Between a balance's spring-loaded foot and the pan above it there is a gap to bridge, through a wet tray. Heights count from the foot's upper face. The foot has a bore of 5, 5 deep, and must stay on your part for good. A guard lid with a bore of 9 surrounds you from 0 to 5.5. Further up you pass a tube with a bore of 21 and, near the top, an opening of 18; nothing may touch while weighing. The pan's seat lies at 125 and has a socket 5 across and 3.8 deep; the user lifts the pan off to clean it. The pan carries up to 4 N in use and 10 N in a knock, perhaps at its rim, 19 off centre. Your weight counts against the balance's range, so keep it under 60 g. Drips of dilute alkali and solvent can reach you. We make 50 a year.

Drips call for a metal that needs no coating, so it is 316 stainless. The shape is a rod of 8 mm bar, turned only at its two ends.

Eight millimetres leaves 0.5 all round in the lid and 5 in the upper opening. The rod weighs about 50 g, inside the limit. A knock of 10 N at the pan's rim gives 190 N mm, about 15 MPa in the 5 mm spigots.

The lower spigot is 5.03, a press fit in the foot. It is 4.8 long, so the shoulder seats before the end comes through. The upper one is 4.95 and 3.5 long, so the pan drops on and lifts off by hand and rests on the shoulder, not on the spigot's end. The two shoulders are 125 apart and set the pan's height.

The model, in FreeCAD:

```python
"""Pedestal stem."""

import FreeCAD as App
import Part
from FreeCAD import Vector

PRESS = 0.02
BALANCE_Z = 25
CELL_H = 45
CELL_LIFT = 2
LOAD_PIN = 4
PAN_T = 5
PAN_Z = 235
STEM_D, STEM_SPIGOT, PAN_SOCKET, STEM_FLANGE, STEM_PILOT = 8, 5, 3.8, (12.6, 2), (10, 3)
CUP_FLOOR = 3
LID_DEEP = 4
SPRING_FITTED = 24

CUP_Z = BALANCE_Z + CELL_LIFT + CELL_H + LOAD_PIN
CUP_H = CUP_FLOOR + SPRING_FITTED + STEM_FLANGE[1] + LID_DEEP
STEM_Z = CUP_Z + CUP_H - LID_DEEP
STEM_L = PAN_Z - PAN_T - STEM_Z

broken = 0.3  # chamfer on the square outer corners
bottom = 0.2 - STEM_FLANGE[1] - STEM_PILOT[1]
top = STEM_L + PAN_SOCKET - 0.3
r_bottom = (STEM_SPIGOT + 1.5 * PRESS) / 2
r_stem = STEM_D / 2
r_top = (STEM_SPIGOT - 0.05) / 2

# Half section from (radius, z) points, anticlockwise
outline = [
    (0, bottom),
    (r_bottom - broken, bottom),
    (r_bottom, bottom + broken),
    (r_bottom, 0),
    (r_stem - broken, 0),
    (r_stem, broken),
    (r_stem, STEM_L - broken),
    (r_stem - broken, STEM_L),
    (r_top, STEM_L),
    (r_top, top - broken),
    (r_top - broken, top),
    (0, top),
]
points = [Vector(r, 0, z) for r, z in outline]
half = Part.Face(Part.makePolygon(points + points[:1]))
stem = half.revolve(Vector(0, 0, 0), Vector(0, 0, 1), 360)

result = stem
Part.show(result)
```
